The last gear of a toy's gearbox, with its shaft. Heights are from the deck.
- Driven at 30 rpm by an acetal pinion: 14 teeth, module 0.5, 20 degrees, shifted +0.25, 14.05 mm away, z = 14.5 to 20.7. Ratio 3:1.
- Lower bearing: 7.45 mm bore, top face at z = 15, usable down to 10 and beyond.
- Upper bearing: 7.45 mm bore, z = 38.5 to 42.4.
- An arm is pushed on by hand and must stay on: hexagon socket 5.94 mm across flats at z = 42.9, narrowing to 5.70 at 54.3, where it opens into a wider well.
- Another gear passes 4.67 mm from the axis between z = 20.7 and 24.7. A fixed boss stands 11.2 mm from the axis.
- Torque 0.032 N m running, 0.08 at worst.
- Greased once. 50,000 a year.

Wheel and shaft are one moulding, so no joint between them has to carry the torque. PA6 wears well against an acetal pinion.

The ratio gives 42 teeth. They are shifted by -0.25 to match the pinion, and their tips reach 10.9 mm, just inside the fixed boss. At 0.08 N m a tooth carries 0.08 / 0.0105 = 7.6 N, little for a 4.6 mm face.

The wheel rests on the lower bearing at z = 15, with a 7.2 mm journal below it. Between the bearings the shaft is 8.6 mm thick at most, which clears the passing gear by 0.4 mm. A shoulder at 38.1 leaves 0.4 mm of end play under the upper bearing.

The hexagon is 6 mm across flats and tapers with its socket, for a press of 0.06 mm. Its end is split by a 1.3 mm slit, and two beads spring out over the well's floor. That core draws first, so the beads can spring inward as the part leaves the mould.

The shaft is hollow and the web 1.6 mm thick, to avoid sinks.

The part in CadQuery (millimetres):

```python
"""Output gear. The last wheel, moulded with its hollow shaft; heights from the deck, but DECK_Z, ARM_Z and LEDGE_Z from the floor."""

from math import acos, cos, degrees, pi, radians, sin, tan
import cadquery as cq

DRAFT = 0.6
WALL = 1.3
RING = 0.24  # the bead behind a split push fit; its core is drawn first, so that the legs spring inward out of the mould
DECK_Z = 38
MODULE, PRESSURE_ANGLE, THINNING, SHIFT = 0.5, 20, 0.04, 0.25
OUTPUT_TEETH = 42
END_PLAY = 0.4
FACE_W = 4
OUTPUT_Z = 15
JOURNAL_D = 7.2
JOURNAL_Z = 10
BUSH_Z = 38.5
HEX_AF = 6
HEX_Z = 42.9
HEX_HEAD_L = 2
HEX_SLIT = (1.3, 8)


def polar(r, angle):
    return r * cos(radians(angle)), r * sin(radians(angle))


def lean(height, draft=DRAFT):
    return abs(height) * tan(radians(draft))


ARM_Z = 91
LEDGE_Z = ARM_Z + WALL


def post(d, z0, z1, draft=DRAFT):
    """A round boss or core pin: d across at z0, narrowing by its draft toward z1."""
    way = 1 if z1 > z0 else -1
    cone = cq.Solid.makeCone(
        d / 2, d / 2 - lean(z1 - z0, draft), abs(z1 - z0), cq.Vector(0, 0, z0), cq.Vector(0, 0, way)
    )
    return cq.Workplane(obj=cone)


def teeth(count, z, shift=0):
    """An involute outline at height z with a tooth on +x."""
    angle = radians(PRESSURE_ANGLE)
    pitch = MODULE * count / 2
    base, tip, root = pitch * cos(angle), pitch + MODULE * (1 + shift), pitch - MODULE * (1.25 - shift)
    start = max(base, root)
    middle = 0.6 * start + 0.4 * tip

    def flank(r, side, k):
        roll = acos(base / max(r, base))
        half = (pi / 2 + 2 * shift * tan(angle) - THINNING / MODULE) / count + tan(angle) - angle - tan(roll) + roll
        return polar(r, side * degrees(half) + 360 * k / count)

    foot = min(root, start)
    outline = cq.Workplane("XY", origin=(0, 0, z)).moveTo(*flank(foot, -1, 0))
    for k in range(count):
        if root < base:
            outline = outline.lineTo(*flank(start, -1, k))
        outline = (
            outline.threePointArc(flank(middle, -1, k), flank(tip, -1, k))
            .lineTo(*flank(tip, 1, k))
            .threePointArc(flank(middle, 1, k), flank(start, 1, k))
        )
        if root < base:
            outline = outline.lineTo(*flank(root, 1, k))
        outline = outline.lineTo(*flank(foot, -1, k + 1))
    return outline.close()


def ring_lobe(reach, z):
    """A bead that stands out to a radius of reach on the +y side of a split peg: a steep ramp at z, and a long lead-in beyond."""
    ramp = post(2 * (reach - 0.6), z + 0.3, z - 0.1, draft=40)
    lead_in = post(2 * (reach - 0.6), z + 0.3, z + 1.7, draft=24)
    return ramp.union(lead_in).translate((0, 0.6, 0))


def hexagon(across_flats, z):
    """A hexagonal outline at height z with a corner on +x."""
    corners = [polar(across_flats / 2 / cos(pi / 6), 60 * k) for k in range(6)]
    return cq.Workplane("XY", origin=(0, 0, z)).polyline(corners).close()


def shaft_core():
    """The slit and bore in the output shaft's upper end."""
    end = LEDGE_Z - DECK_Z + HEX_HEAD_L
    slit = (
        cq.Workplane("XY", origin=(0, 0, end))
        .rect(HEX_AF + 2, HEX_SLIT[0])
        .extrude(-HEX_SLIT[1], taper=DRAFT)
    )
    return slit.union(post(2.8, end, HEX_Z - 2))


top, ledge = OUTPUT_Z + FACE_W + 0.6, LEDGE_Z - DECK_Z
flat = HEX_AF / 2 - lean(ledge - HEX_Z)

gear = (
    teeth(OUTPUT_TEETH, OUTPUT_Z, -SHIFT)
    .extrude(top - OUTPUT_Z)
    .cut(post(MODULE * OUTPUT_TEETH - 4.4, top, OUTPUT_Z + 1.6, draft=2))
    .union(post(JOURNAL_D, OUTPUT_Z, JOURNAL_Z))
    .edges("<Z")
    .chamfer(0.3)
)

gear = (
    gear.union(post(JOURNAL_D + 1.4, OUTPUT_Z + 1.6, BUSH_Z - END_PLAY))
    .union(post(JOURNAL_D, BUSH_Z - END_PLAY, HEX_Z))
    .union(hexagon(HEX_AF, HEX_Z).extrude(ledge - HEX_Z, taper=DRAFT))
    .union(post(2 * flat - 0.1, ledge, ledge + HEX_HEAD_L, draft=12))
)

# two beads spring out over the floor of the arm's well
bead = ring_lobe(flat + RING, ledge + 0.15)
gear = gear.union(bead).union(bead.rotate((0, 0, 0), (0, 0, 1), 180))

gear = gear.cut(post(4.8, JOURNAL_Z, HEX_Z - 2)).cut(shaft_core())

result = gear
```
